A servo motor's rotor has two rows of eight magnets, and each row needs iron beneath it. Both rows should use the same part: 40,000 a year.

- Shaft seat: 9.015 mm across, within 0.003 mm. One straight key, 2 mm wide and standing to radius 5.3 mm, serves both rows.
- Magnets: arcs of 40°, 13 mm long, with an inner radius of 7.52 mm. They are bonded on by hand at an even 45° pitch.
- The rows must be offset by 7.5° to cancel cogging.
- Torque: 0.38 N m at most for each row, at up to 6000 rpm.
- The magnets' field turns with the part.

Since the field turns with the iron, its losses are small and the core need not be laminated. A solid core pressed from iron powder and sintered brings its keyway and ribs from the die, with no cutting.

The keyway is the main trick. It sits 3.75° off the line of a pole. Turn the second core end for end on the same key, and its poles shift 3.75° the other way: 7.5° between rows from one tool. Both ends of the bore are chamfered, as either may go on first.

The core is 15 mm across and 13 mm long. Eight ribs, 0.55 mm wide and 0.4 mm high, fill most of the 0.65 mm between magnets, so they space themselves during bonding.

The bore is sized to 9 H6, which gives 0.003 to 0.018 mm of interference on the shaft. The keyway reaches radius 5.5 mm and leaves 2 mm of iron over it.

CAD program (CadQuery, mm):

```python
"""Rotor core. The iron under one row of magnets, which its ribs space. The keyway lies half the skew off a pole, and the second core goes on reversed."""

import cadquery as cq

LEAD_IN = 0.3
POLES, ROW_SKEW = 8, 7.5
CORE_D, CORE_BORE, CORE_L = 15, 9, 26
CORE_RIB_W, CORE_RIB_H, CORE_KEYWAY_W, CORE_KEYWAY_H = 0.55, 0.4, 2.02, 1
MAGNET_L = CORE_L / 2
UP = (True, True, False)

rib = cq.Workplane("XY").box(2 * CORE_RIB_H, CORE_RIB_W, MAGNET_L, centered=UP).edges("|Z").fillet(0.2)
ribs = (
    cq.Workplane("XY")
    .polarArray(CORE_D / 2, 180 / POLES, 360, POLES)
    .eachpoint(lambda loc: rib.val().moved(loc))
)

core_hole = (
    cq.Workplane("XZ")
    .polyline([
        (0, 0),
        (CORE_BORE / 2 + LEAD_IN, 0),
        (CORE_BORE / 2, LEAD_IN),
        (CORE_BORE / 2, MAGNET_L - LEAD_IN),
        (CORE_BORE / 2 + LEAD_IN, MAGNET_L),
        (0, MAGNET_L),
    ])
    .close()
    .revolve(360, (0, 0, 0), (0, 1, 0))
)

keyway = (
    cq.Workplane("XY")
    .box(2 * CORE_KEYWAY_H, CORE_KEYWAY_W, MAGNET_L, centered=UP)
    .edges("|Z")
    .fillet(0.15)
    .translate((CORE_BORE / 2, 0, 0))
    .rotate((0, 0, 0), (0, 0, 1), 180 + ROW_SKEW / 2)
)

core = (
    cq.Workplane("XY")
    .circle(CORE_D / 2)
    .extrude(MAGNET_L)
    .union(ribs)
    .cut(core_hole)
    .cut(keyway)
)

result = core
```
